A belt drive runs along the flat left side of a robot's forearm, and this part closes it against weld spatter, dust and knocks. It has to come off for belt work.

Take the wrist pivot as datum, y rearward, z up. The forearm's rim is round the pivot with radius 76, and runs back to y 484. Its top rises from the pivot end to z 111 at y 285 and falls to 104 at the rear. Its underside passes z -42 at y 190 and -26 at y 310, and ends at -36. Thirteen M4 threads, 14.9 deep, lie at even steps round it, 6.5 mm in from the edge. The lower of the two on the rear edge is at z -21.

One pulley turns at the pivot and one at y 402, z 66. Pulleys, belt and screws stand up to 24 mm off the rim's face. Quantity is 300 a year.

The cover is a shallow tray with the forearm's own outline, about 560 mm long. Sand casting in A356 suits 300 a year and stands spatter, which a plastic cover wouldn't. Only the rim is faced and the holes drilled, and then it's painted.

It's 35 mm deep with a 4 mm wall, so 31 mm inside leaves 7 mm over the highest screw head. The sides have 1.1° of draft to leave the sand, and the outer edge is rounded by 3 mm.

Each screw passes through a full-height boss that grows out of the side wall. The boss carries the clamping force straight to the rim, so the thin roof isn't bent. M4 x 45 screws then reach 10 mm into the forearm, and all thirteen are undone from outside.

The model, in CadQuery:

```python
"""Left cover, rim down on z = 0. The wrist pivot is at x = 830, y = 0; x runs forward, and y is the brief's z."""

import math
import cadquery as cq

FOREARM_LENGTH = 830
A5_AT = (-FOREARM_LENGTH, 0)
DRAFT = 1.5
COVER_WALL = 4
M4_CLEAR = 4.5


class Hub(tuple):
    """A round end of an outline, by its centre; plain triples are corners with their radius."""


def headings(circles):
    return [math.atan2(d - b, c - a) + math.asin((r - s) / math.hypot(c - a, d - b))
            for (a, b, r), (c, d, s) in zip(circles, circles[1:] + circles[:1])]


def outline(corners, inset=0, level=0):
    """A wire of straights and tangent arcs, anticlockwise through corners and hubs, set in by `inset`."""
    out = headings([c if isinstance(c, Hub) else (c[0], c[1], 0) for c in corners])
    circles = []
    for k, corner in enumerate(corners):
        a, b, r = corner
        if not isinstance(corner, Hub):
            turn = math.remainder(out[k] - out[k - 1], math.tau)
            r, middle = math.copysign(r, turn), out[k - 1] + turn / 2
            a, b = a - r * math.sin(middle) / math.cos(turn / 2), b + r * math.cos(middle) / math.cos(turn / 2)
        circles.append((a, b, r - inset))
    touch = lambda c, h: cq.Vector(c[0] + c[2] * math.sin(h), c[1] - c[2] * math.cos(h), level)
    edges = []
    for k, circle in enumerate(circles):
        turn = (out[k] - out[k - 1]) % math.tau - math.tau * (circle[2] < 0)
        edges.append(cq.Edge.makeThreePointArc(*(touch(circle, out[k - 1] + turn * t) for t in (0, 0.5, 1))))
        edges.append(cq.Edge.makeLine(touch(circle, out[k]), touch(circles[(k + 1) % len(circles)], out[k])))
    return cq.Wire.assembleEdges(edges)


def spaced(corners, inset, count, start=0.0):
    """Screw places at even steps round an outline."""
    wire = cq.Face.makeFromWires(outline(corners, inset)).outerWire()
    return [(round(p.x), round(p.y)) for p in (wire.positionAt((k + start) / count) for k in range(count))]


def nearest(wire, at):
    """The point of an outline that is nearest to `at`."""
    feet = []
    for edge in wire.Edges():
        if edge.geomType() == "CIRCLE":
            centre = edge.arcCenter()
            foot = centre + (at - centre).normalized() * edge.radius()
        else:
            start = edge.startPoint()
            along = (edge.endPoint() - start).normalized()
            foot = start + along * (at - start).dot(along)
        if edge.distance(cq.Vertex.makeVertex(*foot.toTuple())) < 1e-4:
            feet.append(foot)
    return min(feet, key=lambda foot: (foot - at).Length)


def slab(corners, low, high, parting, inset=0, draft=DRAFT):
    """An outline drawn along Z from low to high, with draft away from the parting."""
    lean = lambda level: abs(level - parting) * math.tan(math.radians(draft))
    levels = [low, parting, high] if low < parting < high else [low, high]
    wires = [outline(corners, inset + lean(level), level) for level in levels]
    return cq.Workplane(obj=cq.Solid.makeLoft(wires, True))


def tray(shape, bolts, depth, size):
    """A cast cover, rim down on z = 0, with a boss at each screw."""
    rim, boss = outline(shape), 1.4 * size + 0.4
    cavity = slab(shape, -2, depth - COVER_WALL, parting=-2, inset=COVER_WALL).faces(">Z").edges().fillet(2)
    for x, y in bolts:
        at = cq.Vector(x, y, 0)
        root = at + (nearest(rim, at) - at).normalized() * 16
        ends = [Hub((x, y, boss)), Hub((root.x, root.y, boss + 4.6))]
        cavity = cavity.cut(slab(ends, -2, depth, parting=depth, draft=1.3))
    cover = slab(shape, 0, depth, parting=depth - COVER_WALL, inset=-0.3, draft=1.1).faces(">Z").edges().fillet(3)
    return cover.cut(cavity)


def flipped(shape):
    """An outline as it is seen from the other side."""
    return [type(c)((-c[0], *c[1:])) for c in reversed(shape)]


ARCH = [(-346, 104, 10), (-545, 114, 700)]
LEFT_SHAPE = [(-346, -36, 10), *ARCH, Hub((*A5_AT, 76)), (-640, -42, 400), (-520, -24, 300)]
LEFT_BOLTS = spaced(LEFT_SHAPE, 6.5, 13, 0.1)
bolts = [(-y, z) for y, z in LEFT_BOLTS]
depth = 35

holes = cq.Workplane("XY").pushPoints(bolts).circle(M4_CLEAR / 2).extrude(depth + 0.5)

result = tray(flipped(LEFT_SHAPE), bolts, depth, 4).cut(holes)
```
